Eight of these hold the two frame plates of a spraying drone apart and pass on the pull of the fasteners that carry its plastic covers.

- Distance between the plates' inner faces: 102 mm.
- Each plate is 2 mm thick, with a 4.5 mm hole on the part's axis.
- From outside each plate comes an M4 stud, 8 mm long, belonging to a cover's support. It must find its thread in this part.
- Each stud is tightened to about 1 kN.
- Nothing else comes within 6 mm of the axis.
- The craft is short of mass to spare.
- Damp air; 3,200 pieces a year.

The job is a fixed length with a thread in each end. That is a plain round bar, sawn and then faced, drilled and tapped on the lathe, 102 mm long.

A diameter of 8 mm leaves 2 mm free all round. Inside the 0.4 mm edge chamfer and outside the plate's 4.5 mm hole, the end face bears on about 25 mm², so 1 kN presses with 40 MPa. 6061-T6 carries that easily. The same bar in steel would add some 0.2 kg over the eight.

A stud reaches 6 mm past the plate. The M4 thread is 9 mm deep, so the stud never bottoms before the plate is clamped, and the drill runs 2.1 mm further to give the tap room.

The model, in build123d:

```python
"""Spacer."""

from collections import namedtuple
from build123d import *

FRAME_H = 102
SPACER_D, SPACER_BEVEL = 8, 0.4
PITCH = {3: 0.5, 4: 0.7, 5: 0.8, 6: 1}
UP, DOWN = (0, 0, 1), (0, 0, -1)
STAND = (Align.CENTER, Align.CENTER, Align.MIN)
Bore = namedtuple("Bore", "at along d depth tap tap_depth ream sink", defaults=(0, 0, False, 0))


def tapped(at, along, m, deep, through=False):
    """A metric tapped hole; a blind one is drilled three pitches past its thread."""
    return Bore(at, along, round(m - PITCH[m], 1), deep if through else deep + 3 * PITCH[m], m, deep)


def drill(bores):
    """Cuts the bores into the part being built."""
    cutters = [Solid.make_cylinder(d / 2, deep + 0.2, Plane(b.at, z_dir=b.along).offset(-0.2)) for b in bores for d, deep in ((b.d, b.depth), (b.tap, b.tap_depth)) if d]
    sinks = [Solid.make_cone(b.sink / 2, 0, b.sink / 2, Plane(b.at, z_dir=b.along)) for b in bores if b.sink]
    add(cutters + sinks, mode=Mode.SUBTRACT)


SPACER_BORES = [tapped((0, 0, FRAME_H), DOWN, 4, 9), tapped((0, 0, 0), UP, 4, 9)]

with BuildPart() as spacer:
    Cylinder(SPACER_D / 2, FRAME_H, align=STAND)
    chamfer(spacer.edges().filter_by(GeomType.CIRCLE), SPACER_BEVEL)
    drill(SPACER_BORES)

result = spacer.part
```
